A rider of 1,000 N stands on this fold-down step at the back of a cleaning robot. Take the hinge axis and the machine's centreline as datum, with the step folded upright. Two hinge blocks, each 90 long and centred 200 either side, offer top faces 38 above the axis. The rider's mat lies from 245 left to 85 right, 127 to 254 up; a 70 × 110 foot throttle is centred 150 right, 207 up. A gas spring's crank joins the left edge at 258, between 18 and 64 up.

Folded, the step must clear a fixed cowl 160 wide that reaches 107 up, charging contacts whose supports reach 12 up beneath it, and the fixed hinge cheeks on both sides of each block, which reach 17 up. Two 18 mm ultrasonic sensors look through it at 198 each side, 272 up. The recess around it is 576 wide and ends 359 up. Wet shoes, 300 a year.

Thickness and steel follow from the line where the plate leaves its hinge blocks. With the rider centred across the mat but standing at its far edge, the left block takes 70%: 700 N × (254 − 38) = 151 N m. On a section 90 wide and 6 thick, 540 mm³, that is 280 MPa. On the mat's outer corner the rider stands outside the left block, which then takes 111%: 240 N m, or 445 MPa, past the 355 at which even S355 yields. So the plate is 8 mm thick: its 960 mm³ bring the corner down to 250 MPa. S235 would still yield there, so it is S355. The extra 2 mm are on the rear face, so the mat and the throttle keep their places.

It is one flat laser-cut piece, 516 wide and 331 high, welded to the blocks. Steps in its lower edge seat it on their top faces. They are 91 wide, as a block slightly over length wouldn't enter a step of exactly 90. A central notch, 192 wide and reaching 117 up, clears the cowl, and the foot stops 21 above the axis, over the contacts and 4 clear of the hinge cheeks. Two 28 mm holes leave 5 mm round each sensor. The upper edge has a shallow scallop and 60 mm corners.

The model, in FreeCAD:

```python
"""Pedal, folded upright. z is up and the machine faces +y; the hinge axis runs along x at y = 50, z = 178."""

import math
import FreeCAD as App
import Part
from FreeCAD import Vector

SIDES = (1, -1)  # right, left
TREAD_Y, PEDAL_Z, PEDAL_T, PEDAL_X, PEDAL_TOP, PEDAL_FOOT = 56, 178, 8, 258, 530, 199  # the tread is the front face; the thickness lies behind it
PEDAL_NOTCH, SCALLOP = (96, 295), (111, 28)
KNUCKLE_X, KNUCKLE_L, KNUCKLE = 200, 90, (-18, 17, -17, 38)  # its section about the pin
STEP_W = KNUCKLE_L + 1  # lets in a block slightly over length
REAR_SONARS = [(s * 198, 450) for s in SIDES]


def both(half):
    """An outline from its right half."""
    return list(half) + [(-u, *rest) for u, *rest in half[::-1]]


def path(points, y):
    """A closed line through corners (x, z) at y. A third number rounds the corner."""
    spots, cuts = [Vector(p[0], y, p[1]) for p in points], []
    for k, (spot, point) in enumerate(zip(spots, points)):
        if len(point) < 3:
            cuts.append((spot, None, spot))
            continue
        r = point[2]
        back, on = (spots[k - 1] - spot).normalize(), (spots[(k + 1) % len(spots)] - spot).normalize()
        half = back.getAngle(on) / 2
        reach = r / math.tan(half)
        crown = spot + (back + on).normalize() * (r / math.sin(half) - r)
        cuts.append((spot + back * reach, crown, spot + on * reach))
    edges = []
    for k, (start, crown, end) in enumerate(cuts):
        if crown is not None:
            edges.append(Part.Arc(start, crown, end).toShape())
        following = cuts[(k + 1) % len(cuts)][0]
        edges.append(Part.LineSegment(end, following).toShape())
    return Part.Wire(edges)


def cut_plate(y, outline, thickness, *drilled):
    """A flat piece, with holes given as (spots, diameter)."""
    piece = Part.Face(path(outline, y)).extrude(Vector(0, -thickness, 0))
    for spots, d in drilled:
        for u, v in spots:
            piece = piece.cut(Part.makeCylinder(d / 2, thickness, Vector(u, y, v), Vector(0, -1, 0)))
    return piece


(notch, top), (half, depth) = PEDAL_NOTCH, SCALLOP
inner, outer, seat = KNUCKLE_X - STEP_W / 2, KNUCKLE_X + STEP_W / 2, PEDAL_Z + KNUCKLE[3]
radius = (half**2 + depth**2) / (2 * depth)
edge = both([(notch, top, 16), (notch, PEDAL_FOOT, 4), (inner, PEDAL_FOOT), (inner, seat), (outer, seat), (outer, PEDAL_FOOT), (PEDAL_X, PEDAL_FOOT), (PEDAL_X, PEDAL_TOP, 60)])

result = cut_plate(TREAD_Y, edge, PEDAL_T, ([(0, PEDAL_TOP - depth + radius)], 2 * radius), (REAR_SONARS, 28))
Part.show(result)
```
